This door gives access to the electrics in a cabinet with a sloped desk. It swings 90° on two concealed hinges and is shut by two quarter-turn locks.

Datum: the opening's lower corner on the hinge side; sizes run toward the lock side and up.

- Opening: 514 mm wide and 873 high. The top is level for 301.5 mm, then falls at 46° to 653 mm at the lock side. A lip seal bridges a 3 mm gap all round.
- Hinges: axis 9 mm in and 8 mm behind the outer face, at heights 118 and 758. Their leaves are welded to the door's inside; their brackets pass round its edge.
- Locks: 16 mm barrels with flats 13.5 apart, 483 mm in, at heights 88 and 566. Beside them the door closes against strikes behind its edge.
- The door lies flush with the cabinet.
- Quantity: 200 a year.

The opening less 3 mm all round gives a leaf of 508 × 867 mm with one sloped corner. It is laser cut from 2 mm DC01 and weighs about 6.7 kg, which two hinges 640 mm apart carry easily.

A flat sheet of that size would bow against its seal. I fold 16 mm lips along the bottom and the level part of the top. The upright edges stay flat: a lip on the hinge side would foul the brackets, and one on the lock side would hit the strikes. Both lips stop 25 mm short of the corners.

The lock holes are 16.3 mm wide with flats 13.8 mm apart, so the barrels can't turn with the key. They are cut with the outline and need no second operation.

The model, in FreeCAD:

```python
"""Side door. Its outer face is z = 0, and z points into the cabinet. x runs from the cabinet's front toward the hinges and y up from the floor; the brief's datum is at (568, 222)."""

import math
import FreeCAD as App
import Part
from FreeCAD import Vector

DECK_Z = 197
ROOF_Z = 1120
SHEET = 2
DESK_RUN = 260
DESK_ANGLE = 46
SEAMS = (54, 672, 887, 1007)
SILL = 25
KNEE_Z = ROOF_Z - DESK_RUN * math.tan(math.radians(DESK_ANGLE))
PANEL_Z = DECK_Z + SILL
DOOR_GAP = 3
DOOR_REAR = 565
DOOR_TOP = 1092
DOOR_DROP = 36
LOCK_INSET = 28
SIDE_LOCK_Z = (310, 788)
DOOR_LIP = 16

radius = SHEET
outer = radius + SHEET


def relief_points(x0, x1, y, inward):
    """The outline along an edge flange, from x0 to x1; inward is the sign of y toward the sheet's middle."""
    bend = y + inward * outer
    relief = bend + inward * SHEET / 2  # a relief, where metal lies beside the bend
    return [
        (x0 - SHEET, y), (x0 - SHEET, relief), (x0, relief), (x0, bend),
        (x1, bend), (x1, relief), (x1 + SHEET, relief), (x1 + SHEET, y),
    ]


def flange(x0, x1, y, inward, leaf):
    """An edge flange with its bend, folded up. Its leaf is a height; sizes are outside ones."""
    def at(depth, z):
        return Vector(x0, y + inward * depth, z)

    def bend(r, start, end):
        middle = outer - r * math.sqrt(0.5)
        return Part.Arc(start, at(middle, middle), end).toShape()

    section = Part.Wire([
        bend(outer, at(outer, 0), at(0, outer)),
        Part.makeLine(at(0, outer), at(0, leaf)),
        Part.makeLine(at(0, leaf), at(SHEET, leaf)),
        Part.makeLine(at(SHEET, leaf), at(SHEET, outer)),
        bend(radius, at(SHEET, outer), at(outer, SHEET)),
        Part.makeLine(at(outer, SHEET), at(outer, 0)),
    ])
    return Part.Face(section).extrude(Vector(x1 - x0, 0, 0))


SLOPE = math.tan(math.radians(DESK_ANGLE))
DOOR_FRONT = SEAMS[0] + DOOR_GAP


def door_top(front):
    """The side door's upper edge, from its hinge side forward."""
    return [(DOOR_REAR, DOOR_TOP), ((DOOR_TOP + DOOR_DROP - KNEE_Z) / SLOPE, DOOR_TOP), (front, KNEE_Z + front * SLOPE - DOOR_DROP)]


def lock_hole(x, y):
    """A hole with two flats, which keep the lock's barrel from turning."""
    barrel = Part.makeCylinder(8.15, SHEET + 2, Vector(x, y, -1))
    flats = Part.makeBox(18, 13.8, SHEET + 2, Vector(x - 9, y - 6.9, -1))
    return barrel.common(flats)


low = PANEL_Z + DOOR_GAP
rear, knee, front = door_top(DOOR_FRONT)
low_flange = (DOOR_FRONT + 25, DOOR_REAR - 25, low, 1)
top_flange = (knee[0] + 25, DOOR_REAR - 25, DOOR_TOP, -1)

outline = [(DOOR_FRONT, low), *relief_points(*low_flange), (DOOR_REAR, low)]
outline += [rear, *reversed(relief_points(*top_flange)), knee, front]
points = [Vector(x, y, 0) for x, y in outline]
base = Part.Face(Part.makePolygon(points + points[:1])).extrude(Vector(0, 0, SHEET))
base = base.cut([lock_hole(DOOR_FRONT + LOCK_INSET, z) for z in SIDE_LOCK_Z])

result = base.multiFuse([
    flange(*low_flange, DOOR_LIP),
    flange(*top_flange, DOOR_LIP),
]).removeSplitter()
Part.show(result)
```
